- Holds a small gearmotor under a fountain nozzle's bracket, so that motor and pinion go in as one unit.
- Datum: the motor's front face and its shaft axis.
- Motor: face 10 × 12 mm, boss 4 mm across and 0.7 mm high, two M1.6 threads 9 mm apart on the 12 mm direction. It stalls at 0.29 N m.
- Pinion: a hub 10 mm across starts 4 mm above the motor's face and turns over the M1.6 screws, whose heads are 1.3 mm high.
- Bracket: two posts, each 10 × 8 mm, 30 mm apart on the same line, with pilot holes for 2.9 mm tapping screws driven from the motor's side. Their length can suit this part.
- The pinion has its own outer bearing, so side load is small.
- Damp air; 50 a year.

The room between motor and pinion sets the thickness. In 4 mm, a 2 mm plate leaves 2 mm for screw heads of 1.3 mm, so the turning hub clears them by 0.7 mm.

Strength is no issue. At stall the two outer screws see 0.29 / 0.03 = 10 N each, and the motor's own 0.29 / 0.009 = 32 N. Laser-cut aluminium 5052 is ample, stays flat and does not rust. The two 1.8 mm motor holes are drilled, being smaller than the sheet is thick.

The outline is a plain 14 × 40 mm rectangle with 3 mm corners. It covers both posts and leaves 3.3 mm beyond each outer hole. A 4.4 mm centre hole passes the boss. All five holes lie on one line, so the plate fits either way up.

CAD program (build123d, mm):

```python
"""Motor plate. It goes up into the bracket with motor and pinion on it."""

from build123d import *

CUT = Mode.SUBTRACT
SHEET = 2  # the aluminium's thickness
CLEAR = {1.6: 1.8, 2: 2.4, 2.5: 2.9, 3: 3.4, 4: 4.5, 5: 5.5}  # clearance holes
MOTOR_HOLES = 9
MOTOR_POST_Y = 15

with BuildPart() as part:
    with BuildSketch():
        RectangleRounded(14, 2 * MOTOR_POST_Y + 10, 3)
        Circle(2.2, mode=CUT)
        for pitch, d in ((MOTOR_HOLES, CLEAR[1.6]), (2 * MOTOR_POST_Y, CLEAR[3])):
            with GridLocations(0, pitch, 1, 2):
                Circle(d / 2, mode=CUT)
    extrude(amount=SHEET)

result = part.part
```
